Driven inner half of a leg press carriage, inside a closed beam.

- Datum: carriage middle (x), beam's centre plane (y, outward) and axis (z).
- Four guide blocks: mounting faces at y = 72, centres x = ±100, z = ±52, each 48 high, M6 on 50 × 35.
- Ball screw: 32 mm, at y = 70, z = 0.
- Nut bracket: face at y = 103, x = -24 to 46, z = ±41; four M8 at x = 12 and 34, z = ±32, and one 8 mm dowel at x = -6, z = 36. The ball nut's flange and screw heads reach from it to x = -46, out to y = 101 and z = ±40.
- Output: steel plates with inner faces at z = ±15. At y = 122 they have M6 holes at x = ±59, ±95, ±131 and 8 mm hardened dowels at x = ±77, ±113.
- Also carried: a plastic shoe at each end of the back face (y = 113), on two M4 at x = ±146.25, z = ±7; on top of the neck a link board, on M3 at x = ±22, y = 122, and an energy chain's bracket, on M3 at x = -41 and -30, y = 125. The cable of a read head passes through a 12.5 mm hole at x = 51, z = 34.
- Room: a fixed band from y = 135 outward; a sloping cover whose inner face falls from z = 88 at y = 68 to z = 51 at y = 144, alike below. The energy chain runs from y = 115 outward, at z = 32 to 44 and, in its trough, at z = -32 to -45. A cable fence on the lower cover rises to z = -57 at y = 93.
- Load: 6,000 N along x, acting at y = 120, z = 287. At the front hard stop a damper pushes back with 21,000 N at y = 118, z = -96, while the 6,000 N still act.
- 80 a year.

The push acts 287 mm above the axis and pitches the carriage with 1.72 kN·m. At the front stop the damper, 96 mm below the axis, adds 2.02 kN·m the same way. Over blocks 200 mm apart the 3.74 kN·m are 18.7 kN at each end, across the mounting screws of two blocks. So a shoulder 4 mm high stands outside each row of blocks with 0.05 mm of play. One shoulder faces the load at each end, and bears at most 18,700 / (78.6 × 4) = 59 MPa. Loaded at half its height, its 3.95 mm root bends at 183 MPa; 7075-T6 yields above 400 MPa.

The slide is milled from 7075 flat bar on both sides; the block face and both shoulders are cut in one set-up. It steps in as it goes outward, from 160 to 152, 104 and then 30 mm high, to stay under the sloping covers. A groove clears the ball screw by 4 mm, and a pocket seats the nut bracket.

The 30 mm neck ends at y = 131, 4 mm behind the band. Its dowel holes are reamed to 7.97 mm, so the hardened dowels press in. They go right through, to serve the plates above and below. The right-hand slide is the same part, rolled over.

The model, in CadQuery:

```python
"""Slide."""

import cadquery as cq

PITCH = {3: 0.5, 4: 0.7, 5: 0.8, 6: 1.0, 8: 1.25, 10: 1.5, 12: 1.75}
CLEAR = {3: 3.4, 4: 4.5, 5: 5.5, 6: 6.6, 8: 9.0, 10: 11.0, 12: 13.5}
SEAT_Y = 32
RAIL_Z = 52
BLOCK_H = 40
BLOCK_X = 100
BLOCK_HOLES = [(x, z) for x in (-25, 25) for z in (-17.5, 17.5)]
CHAIN_Y = 125
CHAIN_HOLES = (7, 18)  # from the joint of the energy chain's bracket
CHAIN_MOVING = -48  # from the carriage's middle
SLIDE_IN = SEAT_Y + BLOCK_H
SLIDE_HALF = 152
SLIDE_H = 76
FLANGE_Y = 85
BACK_Y = 113
BACK_H = 52
BLOCK_SHOULDER = (68, 79, 80)  # from and to in y, and its outside
SHOULDER_PLAY = 0.05
SCREW_ROOM = (90, 22)  # floor and half height of the groove for the ball screw
NECK_Y = 131
NECK_HALF = 140
BRACKET_OUT = 103
BRACKET_H = 41
BRACKET_SCREWS = [(x, z) for x in (12, 34) for z in (-32, 32)]
BRACKET_DOWEL = (-6, 36)
HEAD_LEAD = (51, 34)  # the read head's cable leaves the slide here
HEAD_LEAD_D = 12.5  # passes its plug
TONGUE_IN = 149
TONGUE_OUT = 169
TONGUE_H = 15
TONGUE_Y = (TONGUE_IN + TONGUE_OUT) / 2
FINGER_SIZE = (90, 54)  # a finger is one of the steel plates on the neck
FINGER_ROWS = 37  # from a finger's inner row of screws, in the slide, to its outer row
FINGER_X = NECK_HALF - FINGER_SIZE[0] / 2
FINGER_Y = TONGUE_Y - FINGER_ROWS / 2
FINGER_SCREWS_X = (-36, 0, 36)  # from a finger's middle
FINGER_DOWELS_X = (-18, 18)  # from a finger's middle
DOWEL_SEAT = 7.97  # reamed under size, so that the hardened dowels are pressed in
SHOE_X = (NECK_HALF + 0.5, SLIDE_HALF)
SHOE_SCREWS = [(sum(SHOE_X) / 2, z) for z in (-7, 7)]
LINK_PCB_HOLES = (44, FINGER_ROWS)
SIDES = (1, -1)  # left, right


def side_view(y):
    """The workplane (x, z) at y; it faces -y."""
    return cq.Workplane("XZ", origin=(0, y, 0))


def top_view(z):
    """The workplane (x, y) at z; it faces +z."""
    return cq.Workplane("XY", origin=(0, 0, z))


def block(half_x, ys, half_z):
    return side_view(ys[1]).rect(2 * half_x, 2 * half_z).extrude(ys[1] - ys[0])


def bore(body, view, points, d, depth, way=1):
    """Holes from the view's plane, along its normal or (way=-1) against it."""
    return body.copyWorkplane(view).pushPoints(points).circle(d / 2).cutBlind(way * depth)


def tapped(body, view, points, m, depth, way=1):
    """Blind tapped holes, drilled three pitches past the thread."""
    body = bore(body, view, points, m, depth, way)
    return bore(body, view, points, round(m - PITCH[m] + 0.01, 1), depth + 3 * PITCH[m], way)


def on_fingers(xs):
    """Places (x, y) in the fingers' inner row, which is the slide's."""
    return [(s * FINGER_X + x, FINGER_Y - FINGER_ROWS / 2) for s in SIDES for x in xs]


low, high, outside = BLOCK_SHOULDER
slide = (
    block(SLIDE_HALF, (low, high), outside)
    .union(block(SLIDE_HALF, (SLIDE_IN, FLANGE_Y), SLIDE_H))
    .union(block(SLIDE_HALF, (FLANGE_Y, BACK_Y), BACK_H))
    .union(block(NECK_HALF, (BACK_Y, NECK_Y), TONGUE_H))
    .cut(block(SLIDE_HALF, (low, SLIDE_IN), SLIDE_H + SHOULDER_PLAY))  # leaves a shoulder outside each row of blocks
    .cut(block(SLIDE_HALF, (SLIDE_IN, SCREW_ROOM[0]), SCREW_ROOM[1]))
    .cut(block(118 / 2, (SLIDE_IN, BRACKET_OUT), BRACKET_H + 1.5).edges("|Y").fillet(8.5))
)

holes = [(a * BLOCK_X + x, b * RAIL_Z + z) for a in SIDES for b in SIDES for x, z in BLOCK_HOLES]
back = side_view(BACK_Y)
slide = bore(slide, side_view(FLANGE_Y), holes, CLEAR[6], FLANGE_Y - SLIDE_IN)
slide = bore(slide, back, [(x, z) for x, z in holes if abs(z) < BACK_H], 11, BACK_Y - FLANGE_Y)
slide = (
    slide.copyWorkplane(cq.Workplane("ZX", origin=(0, BACK_Y, 0)))
    .pushPoints([(z, x) for x, z in BRACKET_SCREWS])
    .cskHole(CLEAR[8], 2 * 1.12 * 8, 90, depth=BACK_Y - BRACKET_OUT)
)
slide = bore(slide, back, [(HEAD_LEAD[0], s * HEAD_LEAD[1]) for s in SIDES], HEAD_LEAD_D, BACK_Y - BRACKET_OUT)
slide = bore(slide, back, [BRACKET_DOWEL], 8, BACK_Y - BRACKET_OUT)

# For the fingers and the link board. They are in both faces, since the right side is rolled over.
slide = bore(slide, top_view(TONGUE_H), on_fingers(FINGER_SCREWS_X), 6, 2 * TONGUE_H, -1)
slide = bore(slide, top_view(TONGUE_H), on_fingers(FINGER_DOWELS_X), DOWEL_SEAT, 2 * TONGUE_H, -1)
link_holes = [(a * LINK_PCB_HOLES[0] / 2, FINGER_Y - FINGER_ROWS / 2) for a in SIDES]
chain_holes = [(CHAIN_MOVING + x, CHAIN_Y) for x in CHAIN_HOLES]
for s in SIDES:
    slide = tapped(slide, top_view(s * TONGUE_H), link_holes + chain_holes, 3, 8, -s)

slide = tapped(slide, back, [(s * x, z) for s in SIDES for x, z in SHOE_SCREWS], 4, 10)

result = slide
```
